Three of these members tie the left and right legs of a welded robot stand together, 900 a year in all. Each lies between two 100 mm square legs, 5 mm in the wall, whose inner faces are 650 mm apart, with its top 400 mm above the floor. On one of the three a 100 mm square post stands at mid-span, and through it may come, at worst, the robot's whole weight of 21 kN; the stand must also resist racking as the robot swings.

I use square-cut rectangular tube, 100 × 150 × 5 and 650 long. The 100 mm width matches legs and post, so their walls line up and the load passes from wall to wall.

The depth is my choice. As a simple beam with 21 kN in the middle, the sill sees 21 × 0.65 / 4 = 3.4 kN m; with W = 97,500 mm³ that is 35 MPa. A 100 × 100 × 5 tube would bear it too, at 62 MPa, but is 2.6 times less stiff, and the frame's corners depend on that stiffness when the robot swings. The deeper tube costs about a quarter more steel.

S235 welds without preheating. Sawing is all the piece needs, since both ends close against the legs.

The part in build123d (millimetres):

```python
"""Cross sill; x runs from one leg's inner face to the other's, and z = 0 is at mid-depth, 325 above the floor."""

import math
from typing import NamedTuple
from build123d import *

PEDESTAL_H = 900
LOWER_L = 1280
UPPER_L = 1350
LEAD = 1
PRESS = 0.05
SHRINK = 0.08
PLAY = 0.1
SHIM_T = 5
PED_HALF, POST, TOP_T, TOP_BEAM_H, SILL_Z, SILL_H, FOOT_T = 425, 100, 25, 80, 250, 150, 12
POST_XS, TAIL_LEG_X, BRACE = (-375, 80, 530), 1300, 80
RIB_W = 40  # the ribs that cross under the top plate are narrow, to pass between the waist reducer's screws
CAN_TOP = 130
GUIDE_D = 45
GUIDE_END = -285
BEAM = 50
BEAM_TOP = -25
BEAM_Y, SIDE_Y, NOSE_X, REAR_X = 260, 510, 745, -775
OUTRIGGER_XS = (-110, -450)
RAIL_L = 1180
STRIP_W = 32
STRIP_T = 8
FORK_X = 645
FORK_W = 80
FORK_HALF = 520
FORK_TOP = -105
TINE_Z = -725
TINE_TIP = -140
TINE_W = 25
TINE_H = 50
STRIPPER_TOP = -400
STRIPPER_END = -715
END_T = 10


class RodEnd(NamedTuple):
    """A rod's eye on an overhung pin; z runs out from the face that carries the pin."""
    name: str
    shank: float
    depth: float
    fit: float
    bearing: tuple
    nut: tuple  # outside, width
    eye: float
    width: float
    neck: tuple  # width, length
    screw: int


LIGHT = RodEnd("Levelling", 40, 56, PRESS, (30, 62, 25), (45, 7), 96, 44, (44, 85), 5)
HEAVY = RodEnd("Parallel", 60, 66, SHRINK, (50, 90, 28), (70, 11), 130, 70, (100, 110), 6)
HERE = Location()
RIGHT = Rot(90, 0, 0)


def polygon(points):
    with BuildSketch() as sketch:
        Polygon(*points, align=None)
    return sketch.sketch


def prism(sketch, z0, z1, at=HERE, mode=Mode.ADD):
    extrude(at * Pos(0, 0, z0) * sketch, z1 - z0, mode=mode)


def revolved(profile):
    """Points (diameter, z) turned about the z axis."""
    with BuildPart() as body:
        revolve(Plane.XZ * polygon([(d / 2, z) for d, z in profile]), Axis.Z)
    return body.part


def drill(*patterns):
    cutters = []
    for holes in patterns:
        mouth = [(0, 6), (holes.sunk[0], 6), (holes.sunk[0], -holes.sunk[1]), (holes.d, -holes.sunk[1])] if holes.sunk else [(0, 6), (holes.d, 6)]
        if holes.kind == "hone":
            mouth = [(0, 6), (holes.d + 2 * LEAD, 6), (holes.d + 2 * LEAD, 0), (holes.d, -LEAD)]
        if holes.through:
            floor = [(holes.d, -holes.drilled), (0, -holes.drilled)]
        else:
            floor = [(holes.d, -holes.depth)] * (holes.kind != "drill") + [(holes.core, -holes.depth)] * (holes.kind == "tap") + [(holes.core, -holes.drilled), (0, -holes.tip)]
        cutter = revolved(mouth + floor)
        cutters += [holes.face * Pos(x, y) * cutter for x, y in holes.spots]
    add(cutters, mode=Mode.SUBTRACT)


class Tube(NamedTuple):
    """Along x from 0; w lies along y and h along z; h = 0 is round, wall = 0 solid. Bevels lean an end by tan x z."""
    w: float
    h: float
    wall: float
    length: float
    bevels: tuple = (0, 0)

    @property
    def corner(self):
        return 1.5 * self.wall


def make_tube(t, *holes):
    with BuildSketch(Plane.YZ) as section:
        if not t.h:
            Circle(t.w / 2)
            Circle(t.w / 2 - t.wall, mode=Mode.SUBTRACT)
        elif t.wall:
            RectangleRounded(t.w, t.h, t.corner)
            RectangleRounded(t.w - 2 * t.wall, t.h - 2 * t.wall, t.corner - t.wall, mode=Mode.SUBTRACT)
        else:
            Rectangle(t.w, t.h)
    with BuildPart() as tube:
        if any(t.bevels):
            extrude(Pos(-2 * t.h, 0, 0) * section.sketch, t.length + 4 * t.h)
            start, end = (t.h * math.tan(math.radians(b)) for b in t.bevels)
            prism(polygon([(-start, -t.h), (t.length - end, -t.h), (t.length + end, t.h), (start, t.h)]), -t.w, t.w, RIGHT, Mode.INTERSECT)
        else:
            extrude(section.sketch, t.length)
        if holes:
            drill(*holes)
    return tube.part


TOP_Z, SILL_TOP = PEDESTAL_H - SHIM_T - TOP_T, SILL_Z + SILL_H
BRACE_FROM, BRACE_TO = (POST_XS[2] + POST / 2, TOP_Z - 75), (TAIL_LEG_X - 130, SILL_TOP)
BRACE_SLOPE = math.degrees(math.atan2(BRACE_FROM[1] - BRACE_TO[1], BRACE_TO[0] - BRACE_FROM[0]))
BEAM_LOW = BEAM_TOP - BEAM
TUBES = {
    "Pedestal leg": Tube(POST, POST, 5, TOP_Z - FOOT_T),
    "Pedestal post": Tube(POST, POST, 5, TOP_Z - TOP_BEAM_H - SILL_TOP),
    "Tail leg": Tube(POST, POST, 5, SILL_TOP - FOOT_T),
    "Top side beam": Tube(POST, TOP_BEAM_H, 5, POST_XS[2] - POST_XS[0] - POST),
    "Top cross beam": Tube(POST, TOP_BEAM_H, 5, 2 * (PED_HALF - POST)),
    "Long rib": Tube(RIB_W, TOP_BEAM_H, 4, POST_XS[2] - POST_XS[0] - POST),
    "Cross rib": Tube(RIB_W, TOP_BEAM_H, 4, PED_HALF - POST - RIB_W / 2),
    "Side sill": Tube(POST, SILL_H, 5, POST_XS[2] - POST_XS[0] - POST),
    "Tail sill": Tube(POST, SILL_H, 5, TAIL_LEG_X - POST_XS[2] - POST),
    "Cross sill": Tube(POST, SILL_H, 5, 2 * (PED_HALF - POST)),
    "Brace": Tube(BRACE, BRACE, 4, math.dist(BRACE_FROM, BRACE_TO), (-BRACE_SLOPE, 90 - BRACE_SLOPE)),
    "Parallel rod tube": Tube(60, 90, 6, LOWER_L - 2 * HEAVY.neck[1]),
    "Lower rod tube": Tube(35, 0, 8, LOWER_L - 2 * LIGHT.neck[1]),
    "Upper rod tube": Tube(35, 0, 8, UPPER_L - 2 * LIGHT.neck[1]),
    "Guide tube": Tube(GUIDE_D - PLAY, 0, 5 - PLAY / 2, CAN_TOP + 12 - GUIDE_END),
    "Main beam": Tube(BEAM, BEAM, 2.5, NOSE_X - END_T - REAR_X - BEAM / 2),
    "Cross tube": Tube(BEAM, BEAM, 2.5, 2 * BEAM_Y - BEAM),
    "Outrigger": Tube(BEAM, BEAM, 2, SIDE_Y - BEAM_Y - BEAM),
    "Side beam": Tube(BEAM, BEAM, 2, OUTRIGGER_XS[0] - REAR_X),
    "Rear beam": Tube(BEAM, BEAM, 2.5, 2 * SIDE_Y + BEAM),
    "Rail strip": Tube(STRIP_W, STRIP_T, 0, RAIL_L),
    "Stripper post": Tube(BEAM, BEAM, 2, BEAM_LOW - STRIPPER_END),
    "Stripper rail": Tube(BEAM, 30, 2, 2 * SIDE_Y - BEAM),
    "Stripper stile": Tube(BEAM, 30, 2, STRIPPER_TOP - STRIPPER_END - 60),
    "Fork beam": Tube(FORK_W, 60, 4, 2 * FORK_HALF - 80),
    "Fork post": Tube(FORK_W, 40, 4, FORK_TOP - TINE_Z - 40),
    "Tine beam": Tube(FORK_W, 40, 5, 2 * FORK_HALF),
    "Tine": Tube(TINE_W, TINE_H, 3, FORK_X + FORK_W - 30 - TINE_TIP - 20, (-40, 50)),
}

result = make_tube(TUBES['Cross sill'])
```
